Under the bed of a laser cutter, two hoppers lead offcuts and smoke down to an outlet. I need the long sloping wall, used at the front and rear of both: 800 a year.

The datum is the lower edge of a cross beam's vertical face, at mid-width, taken as if it were sharp. The beam is a tube whose corners have a radius of 8 mm, so its flat face begins 8 mm higher. Side beams stand 680 mm to either side. The wall ends on the top edge of a scrap box, 490 mm from the beam's face and 229 mm below the datum, where the outlet is 980 mm long. Steeper end plates of 2 mm sheet meet it along corner lines. These run from 680 mm either side, 7 mm below the datum, to the outlet's corners.

One of the four beam faces carries two lifting lugs, 15 mm thick, 600 mm either side of the middle. They begin 11 mm above the datum and have 6 mm weld seams along both sides.

Expect soot, hot offcuts, stray laser light and weekly sweeping.

The wall must close the hopper between beam and scrap box, and withstand hot scrap. I use 2 mm DC01 sheet, laser cut, folded once, welded in and painted with the frame.

A 45 mm lap stands up at the beam, 38 mm of it above the datum. Past the beam's rounded corner, 38 - 8 = 30 mm lies on the flat face for the weld. From the fold the sheet falls 222 mm over 490 mm, which is 24°. Pieces slide only if their friction coefficient is below 222/490 = 0.45, so rougher ones wait for the weekly sweep.

The sides taper from 1,355 to 975 mm. They stop 2.5 mm short of the corner lines, so that the sheet doesn't run into the end plates.

Two notches clear the lugs. A lug with its seams is 15 + 2 x 6 = 27 mm wide, and notches of just that width would leave no play for a lug welded off its place or a fat seam. They are therefore 4 mm wider on each side, 27 + 2 x 4 = 35 mm. Below them 9 mm of lap still stands above the datum, but only 9 - 8 = 1 mm touches the beam's flat face, which doesn't keep smoke in. The weld along the lap must therefore follow the edges of the notches too. All four walls have the notches and remain one part.

The part in CadQuery (millimetres):

```python
"""Hopper slope.

The origin is the fold's outer corner, taken as sharp, at mid-width in the plane of the beam's face: 7 mm below the datum.
y points away from the beam, z up.
"""

import math
import cadquery as cq

SHEET = 2
BEND_R = 2
SIDES = (1, -1)  # right, left
BED_X = 680
TUBE = 80
STATIONS = (270, 1610, 2950, 3370)  # cross beams, legs and ties
SILL_Z1 = 205
SLING_LUG = (60, 60, 15)
SLING_X = 600
SLING_Z = 636
SLING_SEAM = 6
SLING_PLAY = 4  # on each side, for a lug off its place or a fat seam
BAY_L = STATIONS[1] - STATIONS[0] - TUBE
HOPPER_FOLD, HOPPER_LAP = 588, 45
MOUTH_X, MOUTH_Y = 490, 140  # half sizes of a hopper's outlet
DUCT = 160
BOX_TOP = SILL_Z1 + DUCT
HOPPER_DROP = HOPPER_FOLD - BOX_TOP - 1

top = BED_X
mouth = MOUTH_X
run = BAY_L / 2 - MOUTH_Y
trim = 2.5
lugs = (-SLING_X, SLING_X)

slope = cq.Plane(origin=(0, 0, 0), xDir=(1, 0, 0), normal=(0, HOPPER_DROP, run))
long = math.hypot(run, HOPPER_DROP)
knee_z = SHEET * run / (long + HOPPER_DROP)  # inner corner of the fold

plate = (
    cq.Workplane("YZ")
    .polyline([
        (0, HOPPER_LAP),
        (0, 0),
        (run, -HOPPER_DROP),
        (run + SHEET * HOPPER_DROP / long, -HOPPER_DROP + SHEET * run / long),
        (SHEET, knee_z),
        (SHEET, HOPPER_LAP),
    ])
    .close()
    .extrude(top - SHEET, both=True)
    .edges(cq.selectors.NearestToPointSelector((0, 0, 0)))
    .fillet(BEND_R + SHEET)
    .edges(cq.selectors.NearestToPointSelector((0, SHEET, knee_z)))
    .fillet(BEND_R)
)

for s in SIDES:
    side = (
        cq.Workplane(slope)
        .polyline([(s * (top - trim), 0), (s * (mouth - trim), long), (s * (top + 1), long), (s * (top + 1), -1)])
        .close()
        .extrude(3 * SHEET, both=True)
    )
    plate = plate.cut(side)

# the lap is notched round a sling lug and its seam
notch_z0 = SLING_Z - SLING_LUG[0] / 2 - SHEET - HOPPER_FOLD
notch_z1 = 2 * HOPPER_LAP
notches = (
    cq.Workplane("XZ")
    .pushPoints([(x, (notch_z0 + notch_z1) / 2) for x in lugs])
    .rect(SLING_LUG[2] + 2 * (SLING_SEAM + SLING_PLAY), notch_z1 - notch_z0)
    .extrude(-SHEET)
    .edges("|Y")
    .fillet(2)
)

result = plate.cut(notches)
```
